This segment carries a prosthetic index finger on the palm. Datum is the knuckle hinge; the next hinge is parallel, 32 mm ahead. The finger tapers from 20.4 to 18.8 mm thick between them, and both lie 1 mm above mid-thickness.

The knuckle rests bent 10°, opens 18° and closes 65°. The palm's recess is 14.6 mm wide; its face leans back 42° below the hinge, the cheeks beside it 17°. On the middle finger's side a 10 mm radius sector about the hinge runs to 45° ahead of straight down, to stop twisting. The next joint rests bent 42°, opens 14° and closes 65°, shared equally.

Hinges are rubber strips: 11.5 × 2 mm, 11 free, arched 60°, tab 8; then 10 × 2 mm, 8 free, arched 36°, tab 6.5. A 1 mm cord runs 8.4 and 6.4 mm below them. Expect a 100 N pull; 150 a year, each to measure.

A rubber knuckle bends easily but also twists, so the finger's root has to be guided by the palm. I make it a tongue 14 mm wide, with 0.3 mm of play on each side of the recess. On the middle finger's side a flat of 10.3 mm radius clears the palm's sector through the whole travel, and runs out into the finger at 45°. The tongue leaves 1.1 mm of wall there beside the knuckle strip's slot, which is a tight spot.

Under the knuckle the tongue's face leans 23° forward, which with the palm's 42° gives the 65° of closing. At the far end the face leans 32.5°.

The strips go into blind slots, 0.15 mm larger all round. A step in each roof keys the glue against a pull. A 2.5 mm cord bore dips beneath both slots. The part is printed upright in PLA, since each one is made to measure.

The model, in CadQuery:

```python
"""Index base."""

import math
import cadquery as cq

# width, thick, web, tab, bend, key
KNUCKLE_LINK, FINGER_LINK = (11.5, 2, 11, 8, 60, 3), (10, 2, 8, 6.5, 36, 0.5)
KEY_STEP = 1.2
KEY_LEAN = 35  # at a finger segment's far end, where the step faces the printer's bed
GLUE_LINE = 0.15
LENGTH, BENDS, RADII, LEVERS = 32, (10, 42), (10.2, 9.4), (8.4, 6.4)
FINGER_RANGES = ((-18, 65), (-14, 65))
BREADTH = 0.98  # width to thickness
SWELL, ARCH = 0.3, 0.5  # of a segment, halfway between its joints
FINGER_RISE = 1  # of the hinges, above the middle of the section
FINGER_FULLNESS = 2.4
CORD_HOLE_D = 2.5
BORE_SAG = 0.9  # it passes under the pockets, and a taut cord still runs straight through
LANE_PLAY = 0.4  # beside a finger, where the next knuckle stands further out
SCOOP_W = 14.6
SCOOP_BACK = 42
CHEEK_BACK, TONGUE_PLAY = 17, 0.3
PROW_FORE, PROW_R = 45, 10  # between the fingers the cheeks run on past the hinge, and keep the tongues from twisting at every angle


def tan(degrees):
    return math.tan(math.radians(degrees))


def polar(r, degrees):
    return r * math.cos(math.radians(degrees)), r * math.sin(math.radians(degrees))


def pitch(degrees):
    """A turn about the Y axis."""
    return cq.Location((0, 0, 0), (0, 1, 0), degrees)


def oval(turn, fullness):
    """A point of the unit section: 2 is a circle, more is squarer."""
    c, s = math.cos(turn), math.sin(turn)
    r = (abs(c) ** fullness + abs(s) ** fullness) ** (-1 / fullness)
    return r * c, r * s


def digit_section(place, r, rise=0, count=20):
    """A smooth closed section across the X axis of place."""
    spots = [oval(2 * math.pi * (i / count - 0.25), FINGER_FULLNESS) for i in range(count)]
    points = [(u * r * BREADTH, rise - FINGER_RISE + v * r) for u, v in spots]
    section = cq.Workplane("YZ").spline(points, periodic=True, parameters=list(range(count + 1)), makeWire=True)
    return section.val().moved(place)


def wedge_angles(k):
    """How far the faces under a joint lean back and forward; together they are its closing travel."""
    closing = FINGER_RANGES[k][1]
    back = closing / 2 if k else SCOOP_BACK
    return back, closing - back


def seam_half(k):
    """Half the seam over a joint, which shuts at the end of its opening travel."""
    return (RADII[k] - FINGER_RISE) * tan(-FINGER_RANGES[k][0] / 2)


def gap(seam, back, fore, y0=-20, y1=20, reach=30):
    """The seam and the wedge of a joint, from y0 to y1."""
    points = [
        (-seam, reach),
        (-seam, -seam / tan(back)),
        (-reach * tan(back), -reach),
        (reach * tan(fore), -reach),
        (seam, -seam / tan(fore)),
        (seam, reach),
    ]
    return cq.Workplane("XZ", origin=(0, y0, 0)).polyline(points).close().extrude(y0 - y1)


def link_pocket(link, k, side):
    """The blind slot for the tab ahead of a joint (1) or behind it (-1), with the room for the glue's key and that for the web."""
    width, thick, web, tab, bend, key = link
    opening, closing = FINGER_RANGES[k]
    half, end = thick / 2 + GLUE_LINE, tab + GLUE_LINE
    lean = KEY_LEAN if side < 0 else 0
    step_x, step_z = polar(KEY_STEP, 90 + bend / 2 - lean)
    key_x, key_z = polar(key, 90 + bend / 2)
    # the pocket's floor falls away from the tab's root no faster than the web may bend
    lip = web / math.radians(bend + closing - opening) - thick / 2 - GLUE_LINE
    mid_x, mid_z = polar(lip, 135)
    pocket = (
        cq.Workplane("XZ")
        .polyline([
            (-web, half),
            (tab / 2, half),
            (tab / 2 + step_x, half + step_z),
            (end + key_x, half + key_z),
            (end, half),
            (end, -half),
            (0, -half),
        ])
        .threePointArc((mid_x, -half - lip + mid_z), (-lip, -half - lip))
        .lineTo(-web, -half - lip)
        .close()
        .extrude(width / 2 + GLUE_LINE, both=True)
    )
    # the web's ends lie level with the hinge, about which it then rolls
    root = cq.Location((web / math.radians(bend) * math.sin(math.radians(bend / 2)), 0, 0)) * pitch(bend / 2)
    facing = cq.Location((0, 0, 0), (0, 0, 1), 0 if side > 0 else 180)
    return pocket.val().moved(facing * root)


def cord_mouth(k, side):
    """Where the cord leaves the wedge's face behind (-1) or ahead (1) of a joint, in that joint's frame."""
    reach = LEVERS[k] / math.cos(math.radians(FINGER_RANGES[k][1] / 2))
    lean = math.radians(wedge_angles(k)[side > 0])
    return side * reach * math.sin(lean), 0, -reach * math.cos(lean)


def bore(end_joint, past=4.5):
    """The cord's way through the segment, from the wedge at its root to the next."""
    start = cq.Vector(*cord_mouth(0, 1))
    end = cq.Vector(*(end_joint * cq.Location(cord_mouth(1, -1))).toTuple()[0])
    arc = cq.Edge.makeThreePointArc(start, (start + end) * 0.5 - cq.Vector(0, 0, BORE_SAG), end)
    first = start - arc.tangentAt(0) * past
    last = end + arc.tangentAt(1) * past
    path = cq.Edge.makeThreePointArc(first, arc.positionAt(0.5), last)
    mouth = cq.Plane(origin=first, xDir=(0, 1, 0), normal=path.tangentAt(0))
    return cq.Workplane(mouth).circle(CORD_HOLE_D / 2).sweep(path)


def prow_section(y, radius, fore):
    """A sector under a knuckle's hinge, from behind its wedge to fore degrees ahead of straight down."""
    a0, a1 = -90 - SCOOP_BACK, -90 + fore
    return (
        cq.Workplane("XZ", origin=(0, y, 0))
        .moveTo(0, 0)
        .lineTo(*polar(radius, a0))
        .threePointArc(polar(radius, (a0 + a1) / 2), polar(radius, a1))
        .close()
        .val()
    )


along = pitch(BENDS[0] / 2)
end = along * cq.Location((LENGTH, 0, 0)) * pitch(BENDS[1] / 2)
r0, r1 = RADII
sections = [
    digit_section(cq.Location((0, 0, 0)), r0),
    digit_section(along * cq.Location((LENGTH / 2, 0, 0)), (r0 + r1) / 2 + SWELL, ARCH),
    digit_section(end, r1),
]
segment = cq.Workplane(obj=cq.Solid.makeLoft(sections))
segment = segment.cut(gap(seam_half(0), *wedge_angles(0)))

# a tongue that swings between the cheeks of the palm's scoop
half, closing = SCOOP_W / 2 - TONGUE_PLAY, FINGER_RANGES[0][1]
for side in (1, -1):
    segment = segment.cut(gap(seam_half(0), CHEEK_BACK, closing - CHEEK_BACK, side * half, side * SCOOP_W))

# room for the prow between the fingers: a flat that runs out at 45 degrees
out = r0 + LANE_PLAY - half
scallop = cq.Solid.makeLoft([
    prow_section(half, PROW_R + TONGUE_PLAY, PROW_FORE + closing),
    prow_section(half + out, PROW_R + TONGUE_PLAY + out, PROW_FORE + closing),
])
segment = segment.cut(scallop)

segment = segment.cut(link_pocket(KNUCKLE_LINK, 0, 1))
segment = segment.cut(gap(seam_half(1), *wedge_angles(1)).val().moved(end))
segment = segment.cut(link_pocket(FINGER_LINK, 1, -1).moved(end))
segment = segment.cut(bore(end))

result = segment
```
